A fixed axle is needed for the bottom rollers of a crawler, 960 a year. Measured from its middle, two bushes of 40 mm bore run on it from 24.25 to 49.25 mm each way, followed by thrust rings of 40 mm bore and 22 mm length that must stop at 71.5 mm, and then by the seats of pressed collars with a 32 mm bore, which end at 81.5 mm. The collars rest in saddles centred about 76 mm out, between frame walls 164 mm apart that have a 17.5 mm hole on the axis, with a 0.5 mm shim between each collar and its wall; one roller may carry 34 kN, and its oil has to be filled in after the seals are closed.

Half the load, 17 kN, acts 39 mm inside each saddle, so the middle of the shaft bends under 0.66 kNm. At 39.93 mm diameter that gives about 106 MPa, modest for 42CrMo4. I choose that steel for its hardness: the shaft is turned, induction hardened and ground where the bushes run.

Shoulders at ±71.5 mm locate the collars, whose seats are 32.06 mm for a press fit. A slightly smaller tip helps them start. The shaft is 162 mm long and ends 0.5 mm inside the collars' faces, so the frame clamps on the collars.

Both ends are tapped M16, 27 mm deep, for bolts through the walls. The oil way begins at the bottom of one of these holes. It is tapped M10 x 1 for a plug, runs to the middle and leaves by a 4 mm cross hole between the bushes. The clamping bolt then covers the plug.

CAD program (build123d, mm):

```python
"""Roller shaft."""

from math import radians, tan
from build123d import *

FRAME_HALF = 90
FRAME_T = 8
FRAME_IN = FRAME_HALF - FRAME_T
ARM_U = 65
BUSH_BORE = 40
SEAL_DEPTH = 10
COLLAR_L = 20
SHIM_T = 0.5
COLLAR_LAND = COLLAR_L - SEAL_DEPTH  # how far a collar reaches beyond the shaft's shoulder
JOURNAL_D, PRESS_D, TIP_D, SHAFT_HALF = 39.93, 32.06, 31.85, 81  # in the bushes, in the collars and at the tips that lead into them; half the length
ROLLER_SHOULDER, IDLER_SHOULDER = (u - SHIM_T - COLLAR_LAND for u in (FRAME_IN, ARM_U))
ROLLER_SHAFT_HOLE = dict(d=14, depth=34, tap=16, tap_depth=27)
PLUG_THREAD, PLUG_L, PLUG_SINK = 10, 8, 4
OIL_CROSS_HOLE = dict(at=(BUSH_BORE / 2, 0, 0), along=(-1, 0, 0), d=4, depth=BUSH_BORE / 2)
CUT = Mode.SUBTRACT


def outline(points, plane=Plane.XY):
    with BuildSketch(plane) as sketch:
        with BuildLine():
            Polyline(*points, close=True)
        make_face()
    return sketch.sketch


def half_section(outside, inside=None):
    """Between an outer and an inner outline, both with z rising; solid to the axis without the inner one."""
    inside = inside or [(0, outside[0][1]), (0, outside[-1][1])]
    return outline([*outside, *inside[::-1]], Plane.XZ)


def both_ways(half):
    return [(r, -z) for r, z in half[::-1] if z] + [(r, z) for r, z in half if z]


def drilled(at, along, d, depth, tap=None, tap_depth=0, pitch=None):
    """What a 118 degree drill, and a tap after it, take out."""
    side = [(tap / 2, -1), (tap / 2, tap_depth), (d / 2, tap_depth)] if tap else [(d / 2, -1)]
    with BuildPart() as hole:
        revolve(outline([(0, -1), *side, (d / 2, depth), (0, depth + d / 2 / tan(radians(59)))], Plane.XZ), Axis.Z)
    return Plane(at, z_dir=along) * hole.part


def shaft_outline(shoulder):
    journal, press, tip = JOURNAL_D / 2, PRESS_D / 2, TIP_D / 2
    return [(journal, 0), (journal, shoulder - 0.5), (journal - 0.5, shoulder), (press, shoulder), (press, min(shoulder + COLLAR_LAND, SHAFT_HALF - 2)),
            (tip, min(shoulder + COLLAR_LAND + 1, SHAFT_HALF - 1.5)), (tip, SHAFT_HALF - 1), (tip - 1, SHAFT_HALF)]


def oil_way(end_hole):
    """From the floor of the hole in a shaft's end to its middle, tapped for the filling plug."""
    return dict(d=PLUG_THREAD - 1, depth=SHAFT_HALF + 2, tap=PLUG_THREAD, pitch=1, tap_depth=end_hole["depth"] + PLUG_SINK + PLUG_L + 1.5)


shoulder = ROLLER_SHOULDER
end_hole = ROLLER_SHAFT_HOLE
ends = (1, -1)
cross_holes = ()

with BuildPart() as shaft:
    revolve(half_section(both_ways(shaft_outline(shoulder))), Axis.Z)
    add([drilled((0, 0, e * SHAFT_HALF), (0, 0, -e), **end_hole) for e in ends], mode=CUT)
    add(drilled((0, 0, SHAFT_HALF), (0, 0, -1), **oil_way(end_hole)), mode=CUT)
    add([drilled(**hole) for hole in (OIL_CROSS_HOLE, *cross_holes)], mode=CUT)

result = shaft.part
```
